- A robot's turret turns slightly more than a full circle on its fixed base. This part is pushed aside by a dog on the turning side, then blocks it, in either direction.
- Datum: the pivot axis and the boss face it rests on; "inward" is toward the robot's turning axis, 385 mm away.
- Pivot: a shoulder 19.94 mm in diameter and 30.3 mm long.
- Dog: 30 mm wide with 6.5 mm corners. Its end passes 73 mm inward of the pivot, at heights of 9 to 39 mm.
- Two fixed lugs, with corners 58 mm inward and 42 mm to each side, up to 22 mm high.
- The turning skirt is 39 mm above the boss face, from 97 mm inward.
- Load: 38 kN from the dog, near the tip, with the drive at its peak. The turret turns at up to 120° a second, with 170 kg held up to 2.86 m out.
- Dust and weld spatter. 400 a year.

The load is bending over a lug's corner, so the section there sets the size. The lever reaches 95 mm from its pivot and overlaps the dog's end by 22 mm on the centre line. Its arm is 20 mm wide and 30 high, and swings 27.9° to each side.

It meets the lug 71 mm from the pivot, while the dog pushes at about 82. That gives 38 kN × 11 mm = 420 N m on a section of 30 × 20²/6 = 2,000 mm³, or 210 MPa. Normalised C45 yields at about 305 MPa, so it holds this steady push without heat treatment.

It does not hold a hit at full speed. The payload then moves at 5.99 m/s and alone brings 170 × 5.99²/2 = 3,050 J. Bent right through, the lever resists with 305 MPa × 30 × 20²/4 / 11 mm = 83 kN, so it would have to give by 37 mm. Only 24 mm of it lie beyond the lug, and the dog can get past. So the controller's designer is asked for a safety-rated limit on this axis that brakes it to rest within 180° each way, about 3° before the lug is loaded. The drive's peak is 38 kN × 0.258 m = 9.8 kN m about the turning axis. From full speed the payload alone then takes 3,050 / 9,800 = 0.31 rad, or 18°, to stop, and the arm's own mass adds to that, so the limit has to watch the speed well ahead of the end. The lever is sized for the steady push that is left. It isn't counted on to stop a turret at speed, with that limit or without. Until the limit works, the turret is turned at no more than 5° a second. The payload then moves at 0.25 m/s and brings 170 × 0.25²/2 = 5 J. A lever that has been bent is replaced.

The 30 mm height leaves 0.3 mm of play under the pivot's head. A 44 mm boss leaves 12 mm round the reamed 20 mm hole, and 11 mm radii blend it into the arm. The outline is milled from a block in one pass round.

The model, in CadQuery:

```python
"""Stop lever."""

import cadquery as cq

LEVER = (95, 20, 30)
PIVOT_D = 20

reach, wide, thick = LEVER

arm = cq.Workplane("XY").center(-reach / 2, 0).slot2D(reach, wide).extrude(thick)

lever = (
    cq.Workplane("XY")
    .circle(44 / 2)
    .extrude(thick)
    .union(arm)
    .edges("|Z")
    .edges(cq.selectors.BoxSelector((-30, -wide, 0), (-10, wide, thick)))
    .fillet(11)
    .faces(">Z")
    .workplane(origin=(0, 0, thick))
    .hole(PIVOT_D)
)

result = lever
```
